Children change the battery of this toy quadcopter, but the standards let them reach it only with a tool and want the loosened screw to stay with the part designed here. It holds a lithium cell of 44 × 20 × 8.5 mm and 13 g, with a 1.5 mm foam pad under it, and behind the cell a connector pair of about 6 × 8 × 4.5 mm. From the floor under the craft's centre, with x forward, the belly cover above has its face at z 14.25, four hooks that open to the rear with lips at z 13.0, from 11.6 to 13.8 mm each side of the centre line and starting at x -19.6 and 19.2, a 1.6 mm stud on each side at (6.4, ±12.4), and an M2 thread at (-4, -14.6) that ends at z 11. The nose propeller sweeps from x 35 forward, and a landing loads the cell with 5 N. Yearly need: 200,000.

If the door is a tub, cell and connector come out with it, and nobody pulls at the wires inside the craft. The tub is 55.5 × 21.2 mm inside with 0.8 mm walls, in injection-moulded PP. It ends at x 32.3, clear of the propeller.

From floor to cover there is 9.6 mm for a cell and pad of 10 mm. The pad is squeezed by 0.4 mm, so the cell doesn't rattle and can still swell. Two stops behind the cell keep it off the connector. Sixteen slots in the floor let air to it.

Four lugs, 1.1 mm thick, slide forward into the hooks and carry the landing load. Two bumps click past the studs. The screw only locks the slide: it sits in a cup with a 1.6 mm collar. Its M2 thread cuts through once, and then its 1.3 mm neck runs free and the thread can't fall out.

CAD program (CadQuery, mm):

```python
"""Cell door. A tub that holds the cell and its connector. It slides forward into its hooks and over two detents, and a captive screw locks it."""

import math
import cadquery as cq

THIN = 0.75
DRAFT = 1
CORE_DRAFT = 0.5  # bores, ribs and posts
ARM_LOW = 15
FRAME_LOW = ARM_LOW
COVER_LOW = FRAME_LOW - THIN
BAY_REAR, BAY_FRONT, BAY_W, BAY_LOW, BAY_RIM = -24, 31.5, 21.2, 4.65, COVER_LOW - 0.15  # inside the cell door, which is a tub
DOOR_WALL = 0.8
DOOR_VENT_L = 7.5
DOOR_VENT_W = 3
DOOR_HALF = BAY_W / 2 + DOOR_WALL
LUG_STARTS, LUG_L, LUG_OUT, LUG_T, HOOK_T, HOOK_PLAY = (-19.6, 19.2), 4, 2.2, 1.1, 0.9, 0.2
HOOK_LOW = BAY_RIM - LUG_T - HOOK_T
DETENT_X, DETENT_D, DETENT_CATCH = 8, 1.6, 0.35
LOCK_AT = (-4, -14.6)
LOCK_Z = 11
LOCK_D = 2
LOCK_NECK_L = 4
LOCK_CUP_D = 4.2
COLLAR_D = 1.6
CELL_L = 44
CELL_ROOM = 45.5
CELL_X = BAY_FRONT - 0.3 - CELL_L / 2
CELL_STOP = BAY_FRONT - CELL_ROOM


def pin(x, y, d, z0, z1, draft=DRAFT):
    """A round boss or hole along z: diameter d at z0, narrowing toward z1."""
    length = abs(z1 - z0)
    tip = d / 2 - length * math.tan(math.radians(draft))
    return cq.Workplane(obj=cq.Solid.makeCone(d / 2, tip, length, cq.Vector(x, y, z0), cq.Vector(0, 0, z1 - z0)))


def pad(x0, x1, width, z0, z1, draft=DRAFT, radius=0.0):
    """A block or pocket along z: x0 to x1 and width at z0, narrowing toward z1."""
    block = cq.Workplane("XY", origin=((x0 + x1) / 2, 0, z0)).rect(abs(x1 - x0), width).extrude(z1 - z0, taper=draft)
    return block.edges("not(<Z or >Z)").fillet(radius) if radius else block


LUG_PLACES = [(x, side * (DOOR_HALF + LUG_OUT / 2)) for x in LUG_STARTS for side in (1, -1)]

cup_low = LOCK_Z - LOCK_NECK_L
door = (
    pad(BAY_REAR - DOOR_WALL, BAY_FRONT + DOOR_WALL, 2 * DOOR_HALF, BAY_RIM, BAY_LOW - DOOR_WALL, DRAFT, 1 + DOOR_WALL)
    .faces("<Z")
    .edges()
    .fillet(0.4 + DOOR_WALL)
)
for x, y in LUG_PLACES:
    door = door.union(pad(0, LUG_L, LUG_OUT + 0.2, BAY_RIM, BAY_RIM - LUG_T).translate((x, y, 0)))
for side in (1, -1):
    detent_y = side * (DOOR_HALF + HOOK_PLAY + DETENT_CATCH - DETENT_D / 2)
    door = door.union(pin(DETENT_X, detent_y, DETENT_D, BAY_RIM, HOOK_LOW))

web = pad(0, -LOCK_AT[1] - BAY_W / 2, 1.2, LOCK_Z, cup_low).rotate((0, 0, 0), (0, 0, 1), 90).translate((*LOCK_AT, 0))
collar_hole = cq.Workplane("XY", origin=(*LOCK_AT, cup_low)).circle(COLLAR_D / 2).extrude(THIN)
door = (
    door.union(pin(*LOCK_AT, LOCK_CUP_D, LOCK_Z, cup_low))
    .union(web)
    .cut(pin(*LOCK_AT, LOCK_D + 0.5, LOCK_Z, cup_low + THIN))  # the loosened thread drops in here
    .cut(collar_hole)  # the collar keeps the screw by its neck
)

room = pad(BAY_REAR, BAY_FRONT, BAY_W, BAY_RIM, BAY_LOW, DRAFT, 1).faces("<Z").edges().fillet(0.4)
door = door.cut(room)

for side in (1, -1):  # stops behind the cell
    stop = pad(CELL_STOP - 1, CELL_STOP, 2.4, BAY_LOW, BAY_LOW + 4.5, CORE_DRAFT)
    door = door.union(stop.translate((0, side * (BAY_W - 2) / 2, 0)))

for side in (1, -1):  # air for the cell, on both sides of its pad
    vents = (
        cq.Workplane("XY", origin=(CELL_X + side * (CELL_L / 2 + 3) / 2, 0, BAY_LOW - DOOR_WALL))
        .rarray(DOOR_VENT_L + 2, DOOR_VENT_W + 1.6, 2, 4)
        .rect(DOOR_VENT_L, DOOR_VENT_W)
        .extrude(DOOR_WALL)
        .edges("|Z")
        .fillet(1)
    )
    door = door.cut(vents)

result = door
```
